Two flat cables feed a small camera that shuttles 154 mm under a placement head. They roll in a loop behind the head's back plate and need a housing that keeps them from sagging or being caught.

Datum: the plate's rear face, its middle, and the height of the raised nozzle tips. The cables are 6 mm wide and lie between 7 and 20 mm behind the plate, with the lower run at height 3 and the upper at 30. Their clamps are 8 mm high, centred on the runs, and with the screw heads reach 28 mm behind the plate. The camera's motor passes through the plate and reaches 4 mm behind it, between heights −5 and 11. The camera's own 2.5 mm lead travels with the motor and rises to the lower clamp, 6 mm behind the plate. Two 3 mm leads leave upward, 14 mm left of the middle, 12.5 and 17.5 mm behind the plate.

The plate has M3 threads at ±60, height 43. Stay within ±98 sideways; nozzles in their station pass at −27 and conveyor parts at −35. The head accelerates at up to 32 m/s². 150 a year.

A light channel that is open toward the plate is enough, since it carries only itself and the cables. I bend it from 1.5 mm 5052 aluminium, which takes tight bends without cracking.

Roof and floor lie 5 mm outside the two cable runs, at heights 35 and −2, so the loop rolls freely but cannot drop. That leaves 1 mm to the clamps. The back wall is 30 mm behind the plate, 2 mm clear of the clamps' screw heads. The floor stops 9 mm short of the plate, because the motor passes there and the camera's lead rises in the 5 mm behind it, 1.75 mm clear of the floor's edge.

The length is 192 mm, which keeps 2 mm inside the limit at each side. A flange 13 mm high turns up against the plate and takes two M3 screws. One 13 mm hole in the roof passes both leads.

The part in FreeCAD (millimetres):

```python
"""Scan tray. The scanner's flat cables roll in it, behind the head plate, whose rear face is y = 75"""

import FreeCAD as App
import Part
from FreeCAD import Vector

SIDES = (-1, 1)
UP = Vector(0, 0, 1)
REAR = Vector(0, 1, 0)
SHEET = 1.5
X_TRAVEL = 750
SCALE_FACE = 484
BUFFER_GAP = 1
BUFFER_STROKE = 10
BACK_Y = (65, 75)
HEAD_WAIST = SCALE_FACE - X_TRAVEL / 2 - BUFFER_GAP - BUFFER_STROKE - 1
SCAN_ROD = (70, 3)
FLEX_RISE = 27
M3_CLEARANCE = 3.4


def bend(sheet, corners, radius):
    """Round the edges along x that pass through the corners (y, z)."""
    spots = [Vector(0, y, z) for y, z in corners]
    edges = [e for e in sheet.Edges if any(e.CenterOfMass.distanceToPoint(s) < 1e-4 for s in spots)]
    return sheet.makeFillet(radius, edges)


FLEX_FIXED = Vector(-14, BACK_Y[1], SCAN_ROD[1] + FLEX_RISE)
TRAY_SCREWS = [Vector(s * 60, BACK_Y[1], 43) for s in SIDES]

low, high, back = SCAN_ROD[1] - 5, SCAN_ROD[1] + FLEX_RISE + 5, BACK_Y[1] + 30
front = BACK_Y[1]
half = HEAD_WAIST - 1

# Bent sheet, inside radius one thickness
outline = [
    (front, high + 13), (front, high), (back, high), (back, low), (back - 21, low),
    (back - 21, low - SHEET), (back + SHEET, low - SHEET), (back + SHEET, high + SHEET),
    (front + SHEET, high + SHEET), (front + SHEET, high + 13),
]
points = [Vector(-half, y, z) for y, z in outline]
tray = Part.Face(Part.makePolygon(points + points[:1])).extrude(Vector(2 * half, 0, 0))
tray = bend(tray, [(front + SHEET, high + SHEET), (back, high), (back, low)], SHEET)
tray = bend(tray, [(front, high), (back + SHEET, high + SHEET), (back + SHEET, low - SHEET)], 2 * SHEET)

holes = [Part.makeCylinder(13 / 2, SHEET, Vector(FLEX_FIXED.x, back - 15, high), UP)]
holes += [Part.makeCylinder(M3_CLEARANCE / 2, SHEET, at, REAR) for at in TRAY_SCREWS]

result = tray.cut(holes)
Part.show(result)
```
